- Lower half of a robotic mower's sealed chassis, IP44. 20,000 a year.
- Datum: x from nose, y from centreline, z from lawn; sides mirrored.
- Lid closes at z 140 on a 3 mm sponge cord.
- Gearmotors, 42 mm diameter × 90, on the axle at x 464, z 102. Their 54 mm square flanges seat from inside at y ±177.6: spigot 26.8, fixings ±21 from the axle.
- Caster swivels at x 130, y ±150: bearings 22 × 7 at z 121 and z 143.
- Cutter cup, 69 mm at its foot and 70.7 at its top, slides 40 mm at x 274 on 8 mm rods at y ±56.
- A rubber bellows seals the opening round the cup: its cuff is tied on an 80 mm round seat, z 106 to 113.
- Blades sweep 220 mm diameter there, up to z 60.
- Battery 70 × 113 × 22 at x 532, base z 120. Board 88 × 184 at x 369, base z 127.
- Contact terminals at x 66.5, y ±44. Coil pods at x 68.5, y ±83, face z 112.
- Per drive wheel: up to 115 N and 7 N m.

Two deep motor housings, a high floor over the blades and more than a dozen posts in one watertight piece call for a moulding. Glass-filled polypropylene takes up hardly any water and costs less than nylon. Walls are 3.5 mm.

The mould parts at the flange. The motor seats face sideways, so a slide forms each housing's end wall. The housings reach down to z 62, while the floor over the cutter stays at z 104 to 114.

Each caster hangs outside the hollow body. A 4 mm plate and four ribs, 2.6 mm thick, carry its 29 mm bearing tower, which holds the two bearings at its ends.

The sealing groove is 2 mm deep, so the 3 mm cord is squeezed by a third. Ten lugs and two inner bosses take the bolts that close it.

Round the cutter cup, a lip of 71.2 mm bore at the drum's foot stands 0.7 to 1 mm clear. It backs the cup when a blade disc strikes something, so the rods don't take the whole blow.

The part in build123d (millimetres):

```python
"""Tub."""

import math
from build123d import *

DRAFT, FINE_DRAFT = 1, 0.6
BOSS_D = 8
PILOT = 3.4
SMALL_BOSS_D = 6.4
SMALL_PILOT = 2.3
BOLT_BOSS_D = 10
BOLT_CLEAR = 5.5
LUG_CLEAR, FRONT_CLEAR = 6.6, 6  # the chassis bolts' holes allow for unlike shrinkage about the two dowels
PRESS = 0.08
WALL, SPLIT, FLANGE_Z, LEDGE_Z = 3.5, 140, 136, 138.5
GASKET, GASKET_BED, GASKET_R, LIP, INNER_LIP = 3, 138, 1.8, 2.2, 1.8  # a square cord in a groove between two lips
DOWEL = (310, 114)
DOWEL_W = 8
DOWEL_TOP = 176
RIM = ((87, 27), (37, 27), (37, 62), (42, 94), (60, 117), (118, 122), (211, 124), (273, 155), (417, 158), (417, 187),
       (507, 187), (507, 160), (555, 161), (580, 135), (580, 62), (597, 48))
RAIL_Z, RAIL = 104, ((120, 60), (120, 115), (212, 117), (275, 148), (322, 149), (166, 60))
SHELF_Z, SHELF = 108, ((205, 96), (280, 146.5), (421, 151), (552, 154), (573, 131), (573, 92))
CHANNEL_Z, CHANNEL = 114, ((124, 78), (215, 106), (300, 112), (569, 112), (571, 58), (590, 44))
BELLY_Z, BELLY_X, BELLY_Y = 62, (364, 419, 500, 560), (46, 148)  # ramps and floor of the motor housings
BOX_X, BOX_Y, BRIDGE_R = (424, 500), 181, 34
CHIN_X, CHIN_Y, CHIN_Z = (93, 113, 150), 57, 84
HORN_X, HORN_Y, CHEEK = (43, 58), (33, 57), (75, 102, 40, 57)
POD_BLOCK, POD_BLOCK_Z = ((49, 54), (49, 91), (63, 110), (88, 110), (88, 54)), 112
POD = (68.5, 83)
POD_EAR = 18
LUGS = ((216, 134, 100), (304, 163, 90), (411, 166, 100), (513, 168, 80), (590, 79, 0))  # x, y, the way the lug points
GUSSETED, GUSSET = (0, 1, 4), (8.5, 2, 20)  # these lugs have a gusset each side of the bolt: offset, thickness, height
FRONT_BOLT, TERMINAL = (104, 84), (66.5, 44)
NOSE_RIBS = (((86, 68), (122, 68)), ((86, 100), (122, 100)), ((94, 55), (94, 100)))
COMB_Y, COMB_X, COMB_Z = range(63, 88, 8), 42.5, 124  # small ribs before the coil pods
BREATHER, BREATHER_D, DIMPLE, DIMPLE_D = (317, 84), 6, (362, 0), 12
SMALL_GROOVE = 1.15
TERMINAL_SLEEVE = (5.3, 8, 3)  # carries the bolt's load and the current through the floor
FENCE = (30, 67, 146)  # half length, y, top
LOOM_WAY = (231, 241, 100, 107)  # open down to the floor, where rail, shelf and channel meet: x from, x to, y from, y to
FLOOR_RIB_X, BELLY_RIB_X, RIB_TOP, RIB_T = (185, 225, 330, 349), (395, 520), 122, 2.2
AXLE_X = 464
WHEEL_R = 102
FLANGE_BOLT = 21
FLANGE_NOSE = 26.8
SWIVEL = (130, 150)
TOWER_Z, TOWER_D = (121, 150), 29
B608 = (8, 22, 7, 12.5)
CUTTER_X = 274
CUT_HEIGHT = 35
CUT_RANGE = (20, 60)
CARRIER_Z = (74, 171)
SLEEVE_H = 26
GUIDE_ROD_Y = 56
DRUM_Z = (106, 126)
DRUM_D = (74, 80)
GUIDE_ROD = (8, 90, 118)
DRUM_LIP = (71.2, 3)
HEIGHT_RANGE = [z - CUT_HEIGHT for z in CUT_RANGE]
BATTERY, BATTERY_X, BATTERY_Z, BATTERY_POST = (70, 113, 22), 532, 120, (532, 61.5)
CLAMP_Z = BATTERY_Z + BATTERY[2] + 1.4
MAIN_AT = (369, 0, 127)
MAIN_HOLES = ((-39, 87), (-39, 0), (39, 36))


def slope(degrees):
    return math.tan(math.radians(degrees))


def both(*points):
    """The points and their mirror images in y."""
    return [(x, s * y, *rest) for x, y, *rest in points for s in ((1, -1) if y else (1,))]


def whole(half):
    """A closed outline from its half at positive y."""
    return [*half, *[(x, -y) for x, y in half[::-1] if y]]


def boss(d, z0, z1, draft=FINE_DRAFT, mode=Mode.ADD):
    """A round of diameter d at z0 that narrows toward z1 by its draft, at each active location."""
    radii = (d / 2, d / 2 - abs(z1 - z0) * slope(draft))
    with Locations((0, 0, (z0 + z1) / 2)):
        if draft:
            Cone(*(radii if z1 > z0 else radii[::-1]), abs(z1 - z0), mode=mode)
        else:
            Cylinder(d / 2, abs(z1 - z0), mode=mode)


def bore(d, z0, z1, draft=0):
    boss(d, z0, z1, draft, Mode.SUBTRACT)


def pilot(d, mouth, floor):
    """The cored hole for a thread-forming screw."""
    bore(d + 0.1, mouth, floor, FINE_DRAFT)


def outline(points, r=0, grow=0):
    """A polygon with corners of radius r, grown all round."""
    with BuildSketch() as sketch:
        turn = sum(a[0] * b[1] - a[1] * b[0] for a, b in zip(points, [*points[1:], points[0]]))
        Polygon(*(points if turn > 0 else points[::-1]), align=None)
        if grow:
            offset(amount=grow, kind=Kind.INTERSECTION)
        if r:
            fillet(sketch.vertices(), r)
    return sketch.face()


def oblong(x0, x1, y0, y1, r=0, grow=0):
    return outline([(x0, y0), (x1, y0), (x1, y1), (x0, y1)], r, grow)


def pad(face, z0, z1, draft=DRAFT):
    """The face at z0, drawn to z1 and narrowing by its draft."""
    block = Solid.extrude(face.moved(Pos(0, 0, z0)), (0, 0, z1 - z0))
    walls = [f for f in block.faces() if abs(f.normal_at().Z) < 0.5]
    return block.draft(walls, Plane((0, 0, z0), z_dir=(0, 0, z1 - z0)), draft) if draft else block


def rib(a, b, t, z0, z1, draft=FINE_DRAFT):
    """A wall from a to b, t thick at z0."""
    side = (Vector(b) - Vector(a)).normalized().rotate(Axis.Z, 90) * (t / 2)
    return pad(outline([tuple(p)[:2] for p in (Vector(a) + side, Vector(a) - side, Vector(b) - side, Vector(b) + side)]), z0, z1, draft)


def across(face, y0, y1):
    """A side view (x, z) drawn through from y0 to y1."""
    return Solid.extrude(face.moved(Plane.XZ.offset(-y0).location), (0, y1 - y0, 0))


def turned(*profile):
    """A half section (r, z) turned about z."""
    return Solid.revolve(outline(profile).moved(Plane.XZ.location), 360, Axis.Z)


def pan(points, z0, z1, r, edge, inset=0, draft=1.5):
    """A drafted block from z0 to z1 with corners of radius r and a rounded far edge; with an inset, the room in it."""
    up = 1 if z1 > z0 else -1
    with BuildPart() as block:
        add(pad(outline(points, max(r - inset, edge - inset + 1.5), -inset), z0, z1 - up * inset, draft))
        fillet(block.edges().group_by(Axis.Z)[-1 if up > 0 else 0], max(edge - inset, 0.8))
    return block.part


def pillow(side, plan, draft, r, inset):
    """The common part of a side view and a drafted plan, with all edges rounded by r."""
    with BuildPart() as body:
        add(across(outline(side, grow=-r), -200, 200))
        add(pad(outline(plan, grow=-r), 150, 50, draft), mode=Mode.INTERSECT)
        offset(amount=r - inset, kind=Kind.ARC)
    return body.part


def tub_bodies(inset=0):
    """The tub's hollow bodies on one side; with the wall as inset, their rooms."""
    top = FLANGE_Z + 1 + inset
    (x0, x1, x2, x3), (y0, y1) = BELLY_X, BELLY_Y
    belly = pillow([(x0, 132), (x0, RAIL_Z + 5), (x1, BELLY_Z), (x2, BELLY_Z), (x3, RAIL_Z + 5), (x3, 132)],
                   [(x0 - 20, 84), (x1 - 8, y0 - 10), (x2 + 10, y0 - 10), (x3 + 20, 78), (x3 + 20, 190), (x0 - 20, 190)], 18, 9, inset)
    belly &= pad(outline([(300, 0), (300, y1 - 2), (x3 - 10, y1 + 4), (x3 + 9, y1 - 19), (x3 + 9, 0)], 12 - inset, -inset), top, 50, 1.5)
    box = outline([(BOX_X[0], top + 9), (BOX_X[0] + 1.4, BELLY_Z + 1.5), (BOX_X[1] - 1.4, BELLY_Z + 1.5), (BOX_X[1], top + 9)], 5 - inset, -inset)
    box = across(box, 120 + inset, BOX_Y) & (pad(oblong(400, 520, 100, BOX_Y - 3), top, 50, FINE_DRAFT) if inset else pad(oblong(400, 520, 100, 200), top, 50, 0))
    r = BRIDGE_R - inset
    with BuildSketch() as bridge:
        with Locations((AXLE_X - 2, CHANNEL_Z - 4)):
            Circle(r)
        add(outline([(AXLE_X - 2 + s * (r + k), CHANNEL_Z - 4 + z) for s, k, z in ((-1, -0.2, -3), (1, -0.2, -3), (1, 0.8, 36), (-1, 0.8, 36))]))
        add(oblong(400, 520, 130, 160), mode=Mode.SUBTRACT)
    chin = pillow([(CHIN_X[0] - 10, 160), (CHIN_X[0] - 10, CHIN_Z), (CHIN_X[1], CHIN_Z), (CHIN_X[2] + 5, CHANNEL_Z + 4), (CHIN_X[2] + 5, 160)],
                  whole([(CHIN_X[0], CHIN_Y), (CHIN_X[2] + 20, CHIN_Y)]), DRAFT, 5, inset) & pad(oblong(0, 200, -90, 90), 50, top, 0)
    horn, cheek = ([(a, c), (b, c), (b, d), (a, d)] for a, b, c, d in ((*HORN_X, *HORN_Y), CHEEK))
    return [pan(RAIL, top, RAIL_Z, 9, 5, inset), pan(SHELF, top, SHELF_Z, 12, 5, inset), pan(whole(CHANNEL), top, CHANNEL_Z, 10, 5, inset), belly, box, across(bridge.face(), -10, 78 - inset), chin,
            pan(horn, top, CHIN_Z, 7, 4, inset, DRAFT), pan(cheek, top, CHIN_Z, 6, 3, inset, DRAFT), pan(POD_BLOCK, top, POD_BLOCK_Z, 7, 4, inset)]


def lug_plan(x, y, way, grow=0):
    return outline([(-22, -24), (10, -8), (10, 8), (-22, 24)], 3 + grow, grow).moved(Location((x, y, 0), way))


def flange_plan():
    with BuildSketch() as plan:
        add(outline(whole(RIM), 4))
        add([lug_plan(x, s * y, s * way) for x, y, way in LUGS for s in (1, -1)])
    return plan.face()


def flange_bolts():
    """x, z of the four bolts of a gearmotor's flange."""
    return [(AXLE_X + a * FLANGE_BOLT, WHEEL_R + b * FLANGE_BOLT) for a in (1, -1) for b in (1, -1)]


def holes_at(centre, holes):
    return [(centre[0] + x, centre[1] + y) for x, y in both(*holes)]


def gussets(x, y, way):
    offset_y, t, height = GUSSET
    side = outline([(-19, FLANGE_Z + 1), (-19, FLANGE_Z - height), (-14, FLANGE_Z - height), (1, FLANGE_Z - 4), (1, FLANGE_Z + 1)])
    return [(rib((-19, s * offset_y), (0, s * offset_y), t + 0.4, FLANGE_Z + 1, FLANGE_Z - height - 1) & across(side, -12, 12)).moved(Location((x, y, 0), way)) for s in (1, -1)]


def dowel_width(z):
    return DOWEL_W + 2 * (DOWEL_TOP - z) * slope(FINE_DRAFT)


def dowel():
    """A cross of two ribs, turned to a pointed round"""
    cross = [rib(a, b, 3.2, SHELF_Z + 1, DOWEL_TOP) for a, b in (((-7, 0), (7, 0)), ((0, -7), (0, 7)))]
    return (cross[0] + cross[1]) & turned((0, SHELF_Z), (dowel_width(SHELF_Z) / 2, SHELF_Z), (dowel_width(DOWEL_TOP - 4) / 2, DOWEL_TOP - 4), (2, DOWEL_TOP), (0, DOWEL_TOP))


def rim_line(inset):
    return outline(whole(RIM), GASKET_R, -inset)


def drum_bore():
    """The room for the carrier's cup; a cone leads it into the lip at the drum's foot"""
    (foot, top), r, lip_r, lip_h = DRUM_Z, DRUM_D[0] / 2, DRUM_LIP[0] / 2, DRUM_LIP[1]
    return turned((0, foot), (lip_r, foot), (lip_r + lip_h * slope(DRAFT), foot + lip_h), (r, foot + 2 * lip_h), (r + 0.25, top), (0, top))


lowest = CARRIER_Z[1] - SLEEVE_H + HEIGHT_RANGE[0] - 1
with BuildPart() as room:
    add(tub_bodies(WALL))
    add(pad(oblong(*LOOM_WAY), CHANNEL_Z + WALL, SPLIT, -DRAFT))
    # Posts, ribs and the cutter's drum stand on the floor
    with Locations(*[p for p in holes_at(MAIN_AT, MAIN_HOLES) if p[1] >= 0]):
        bore(SMALL_BOSS_D, MAIN_AT[2], BELLY_Z, -FINE_DRAFT)
    with Locations((POD[0], POD[1] + POD_EAR), (POD[0], POD[1] - POD_EAR)):
        bore(SMALL_BOSS_D, POD_BLOCK_Z + 10, POD_BLOCK_Z, -FINE_DRAFT)
    with Locations((CUTTER_X, GUIDE_ROD_Y)):
        bore(GUIDE_ROD[0] + 6, lowest, CHANNEL_Z, -FINE_DRAFT)
    with Locations((CUTTER_X, 0)):
        bore(DRUM_D[1], DRUM_Z[1], CHANNEL_Z, -FINE_DRAFT)
    add([rib((BATTERY_X + dx, -5), (BATTERY_X + dx, 42), RIB_T, CHANNEL_Z, BATTERY_Z) for dx in (-20, 20)], mode=Mode.SUBTRACT)
    add([rib((x, -5), (x, 170), RIB_T, RAIL_Z, RIB_TOP) for x in FLOOR_RIB_X], mode=Mode.SUBTRACT)
    add([rib((x, 62), (x, 170), RIB_T + 0.6, BELLY_Z, RIB_TOP - 3) for x in BELLY_RIB_X], mode=Mode.SUBTRACT)
    add(rib((BELLY_RIB_X[0], 66), (BELLY_RIB_X[0], 81), RIB_T + 0.6, BELLY_Z, MAIN_AT[2]), mode=Mode.SUBTRACT)  # the main board's rear corner rests on it
with BuildPart() as tub:
    add(pad(flange_plan(), SPLIT, FLANGE_Z))
    add(tub_bodies())
    add([pad(lug_plan(*lug, -0.5), FLANGE_Z, FLANGE_Z - 9) - pad(lug_plan(*lug, -2.5), FLANGE_Z, FLANGE_Z - 10, -DRAFT)
         - pad(outline(whole(RIM), 4, -LIP - 7), SPLIT, 100, 0) for lug in LUGS])
    add([gusset for k in GUSSETED for gusset in gussets(*LUGS[k])])
    add([rib(a, b, 2.6, FLANGE_Z + 1, CHANNEL_Z) for a, b in NOSE_RIBS])
    add([rib((COMB_X, y), (POD_BLOCK[0][0] + 2, y), 2, FLANGE_Z + 1, COMB_Z) for y in COMB_Y])
    add(rib((HORN_X[0] + 9, HORN_Y[1] - 1.7), (CHEEK[0] + 5, HORN_Y[1] - 1.7), 3, FLANGE_Z + 1, CHIN_Z + 5))
    # The outrigger of the caster
    (x, y), roots = SWIVEL, ((124, 112), (150, 113), (178, 114), (203, 114))
    add(pad(outline([(x - 12, 118), (roots[-1][0] + 2, 118), (x + 7, y + 11), (x - 12, y)]), SPLIT, FLANGE_Z))
    add([rib(root, SWIVEL, 2.6, FLANGE_Z + 1, TOWER_Z[0] + 1) for root in roots])
    with Locations(SWIVEL):
        boss(TOWER_D, SPLIT, TOWER_Z[0])
        boss(TOWER_D, SPLIT, TOWER_Z[1])
        bore(B608[1] - PRESS, TOWER_Z[0], TOWER_Z[0] + B608[2])
        bore(B608[1] - PRESS, TOWER_Z[1], TOWER_Z[1] - B608[2])
        bore(B608[1] - 2, TOWER_Z[1], TOWER_Z[0], FINE_DRAFT)
    with Locations((CUTTER_X, 0)):
        boss(DRUM_D[1], CHANNEL_Z + 1, DRUM_Z[0])
    add(pad(rim_line(LIP), GASKET_BED, SPLIT + 1, -DRAFT) - pad(rim_line(LIP + GASKET), GASKET_BED, SPLIT + 2), mode=Mode.SUBTRACT)
    add(pad(rim_line(LIP + GASKET + INNER_LIP), LEDGE_Z, SPLIT + 1, -DRAFT), mode=Mode.SUBTRACT)
    with Locations(FRONT_BOLT):
        boss(BOLT_BOSS_D + 1, LEDGE_Z, SPLIT)
    add(room.part, mode=Mode.SUBTRACT)
    with Locations(TERMINAL):
        boss(13, LEDGE_Z - 1, FLANGE_Z + TERMINAL_SLEEVE[2])
    with Locations(DOWEL):
        add(dowel())
    with Locations(BATTERY_POST):
        boss(BOSS_D + 0.6, CHANNEL_Z + 1, CLAMP_Z)
    add(rib((CUTTER_X - FENCE[0], FENCE[1]), (CUTTER_X + FENCE[0], FENCE[1]), 2.8, CHANNEL_Z + 1, FENCE[2]))  # keeps the looms off the carrier
    split(bisect_by=Plane.XZ, keep=Keep.BOTTOM)
    with Locations((CUTTER_X, 0)):
        add(drum_bore(), mode=Mode.SUBTRACT)
    with Locations((CUTTER_X, GUIDE_ROD_Y)):
        bore(GUIDE_ROD[0] - PRESS, GUIDE_ROD[2], lowest)
    with Locations(*[(x, y) for x, y, _ in LUGS]):
        bore(LUG_CLEAR, FLANGE_Z, SPLIT)
    with Locations(FRONT_BOLT):
        bore(FRONT_CLEAR, FLANGE_Z, SPLIT)
    with Locations(TERMINAL):
        bore(TERMINAL_SLEEVE[1] + 0.1, FLANGE_Z, SPLIT)
        bore(TERMINAL_SLEEVE[1] + 3.9, FLANGE_Z, FLANGE_Z + SMALL_GROOVE)  # seat of an O-ring 8 x 1.5
    with Locations(*[p for p in holes_at(MAIN_AT, MAIN_HOLES) if p[1] >= 0]):
        pilot(SMALL_PILOT, MAIN_AT[2], CHANNEL_Z + WALL)
    with Locations(BATTERY_POST):
        pilot(PILOT, CLAMP_Z, CHANNEL_Z + WALL + 1)
    with Locations(POD):
        bore(14, POD_BLOCK_Z, POD_BLOCK_Z + WALL + 1, DRAFT)
        with Locations((0, POD_EAR), (0, -POD_EAR)):
            pilot(SMALL_PILOT, POD_BLOCK_Z, POD_BLOCK_Z + 8)
    with Locations(Location((AXLE_X, BOX_Y, WHEEL_R), (90, 0, 0))):
        bore(FLANGE_NOSE + 0.4, 0, 5, FINE_DRAFT)
    with Locations(*[Location((x, BOX_Y, z), (90, 0, 0)) for x, z in flange_bolts()]):
        bore(BOLT_CLEAR, 0, 5)
    mirror(about=Plane.XZ)
    with Locations(BREATHER):
        bore(BREATHER_D, CHANNEL_Z, CHANNEL_Z + WALL)
    with Locations(DIMPLE):
        bore(DIMPLE_D, CHANNEL_Z, CHANNEL_Z + 0.8, 20)

result = tub.part
```
